Torque from a claw servo reaches the driven finger of a small robot hand through this disc. It fills the gap between the servo's horn and the finger's root.

Measured from the finger's pivot axis:

- Gap from the finger's top face to the horn's face: 3 mm.
- Horn: 20 mm across, four M2 threads on a 14 mm circle. Long screws come up through the finger and this disc.
- Axle through the middle: 4.9 mm.
- Finger: ABS.
- Torque: 0.78 N m at stall.
- The other finger turns 25 mm away. Its tooth tips reach 15 mm from its own axis, and it can rise 0.5 mm into this disc's layer.
- Indoors. 500 a year.

The other finger's teeth come to 25 − 15 = 10 mm from this axis, and they can rise into the disc's layer. A disc as wide as the horn would rub on them. I make it 18.75 mm across, which leaves 0.6 mm.

That still holds the four 2.4 mm screw holes, with 1.2 mm of material outside them. At stall each screw passes 0.78 / (4 x 0.007) = 28 N, a light load.

ABS cements to the finger, so disc and finger go in as one piece. The disc is turned to 3 mm thick with a 5 mm bore. Its edges are chamfered by 0.3 mm, which leads the axle in. The screw holes are drilled in a jig.

The part in FreeCAD (millimetres):

```python
"""Hub disc. Between the left finger's root and the claw's horn; no wider than the root, so the right finger's teeth pass it."""

import math
import FreeCAD as App
import Part
from FreeCAD import Vector

M2_CLEAR = 2.4
HORN_PCD = 14
LEAD_IN = 0.3
MODULE = 2.5
TEETH = 10
PIVOT_Y = MODULE * TEETH / 2
ROOT_R = PIVOT_Y - 1.25 * MODULE
HUB_T = 3
AXLE_HOLE = 5


def polar(radius, angle):
    return radius * math.cos(math.radians(angle)), radius * math.sin(math.radians(angle))


def horn_spots(angle=0):
    return [polar(HORN_PCD / 2, angle + 90 * k) for k in range(4)]


diameter = 2 * ROOT_R
thickness = HUB_T
screw_hole = M2_CLEAR

hub = Part.makeCylinder(diameter / 2, thickness)
hub = hub.cut(Part.makeCylinder(AXLE_HOLE / 2, thickness))
hub = hub.makeChamfer(LEAD_IN, [e for e in hub.Edges if isinstance(e.Curve, Part.Circle)])
hub = hub.cut([Part.makeCylinder(screw_hole / 2, thickness, Vector(x, y, 0)) for x, y in horn_spots()])

result = hub
Part.show(result)
```
